This part closes an opening in the side of a robot's turret and carries the gland through which the welding line leaves.

- The opening is 50 wide and 46 high. Its centre is the datum.
- Round it is a flat face, free for 43 to each side and 50 up and down, with M4 threads at ±30 across and ±28 up.
- The gland has an M32 x 1.5 thread, 12 long, and a hexagon 40 across flats outside. It sits on the datum. Its nut, Ø42, tightens from behind, inside the opening.
- The 20 mm line tugs as the arm swings; allow 200 N square to the face.
- Welding spatter outside. 400 a year.

Nothing here needs depth, so a flat laser-cut plate does the job. I take DC01, 3 mm thick.

The weakest section runs through the gland's hole, where 70 − 32.4 = 37.6 mm of width is left. A pull of 200 N over the 60 mm between screws gives 200 × 60/4 = 3,000 N·mm, and so about 53 MPa, which mild sheet bears easily. The plate also leaves 9 of the gland's 12 mm of thread for the nut.

The outline is 74 by 70, with corners of R 6. It laps the opening by 12 all round and stays within the flat face. Four 4.5 holes take the M4 screws. The plate is tumbled to take off the laser's edge, then powder coated.

The part in FreeCAD (millimetres):

```python
"""Gland plate, drawn in the robot's coordinates: the datum, the centre of the opening, is at x -185, z 250 on the turret's face at y -125. Outside is toward -Y, and up is +Z."""

import FreeCAD as App
import Part
from FreeCAD import Vector

CLEAR = {3: 3.4, 4: 4.5, 5: 5.5, 6: 6.6, 8: 9, 10: 11, 12: 13.5}  # ISO 273


def grid(us, vs):
    return [(u, v) for u in us for v in vs]


def drill(spots, d, level, depth):
    """Cylinders from level toward +Y, centred on the (x, z) spots."""
    return [Part.makeCylinder(d / 2, depth, Vector(x, level, z), Vector(0, 1, 0)) for x, z in spots]


GLAND_AT = (-185, 250)
GLAND_FACE = -125
GLAND_SCREWS = grid((GLAND_AT[0] - 30, GLAND_AT[0] + 30), (GLAND_AT[1] - 28, GLAND_AT[1] + 28))

t = 3
outside = GLAND_FACE - t

plate = Part.makeBox(2 * 37, t, 2 * 35, Vector(GLAND_AT[0] - 37, outside, GLAND_AT[1] - 35))
corners = [e for e in plate.Edges if e.BoundBox.YLength > t / 2]
plate = plate.makeFillet(6, corners)

# holes for M4
holes = drill(GLAND_SCREWS, CLEAR[4], outside, t)
# M32 gland
holes += drill([GLAND_AT], 32.4, outside, t)

result = plate.cut(holes)
Part.show(result)
```
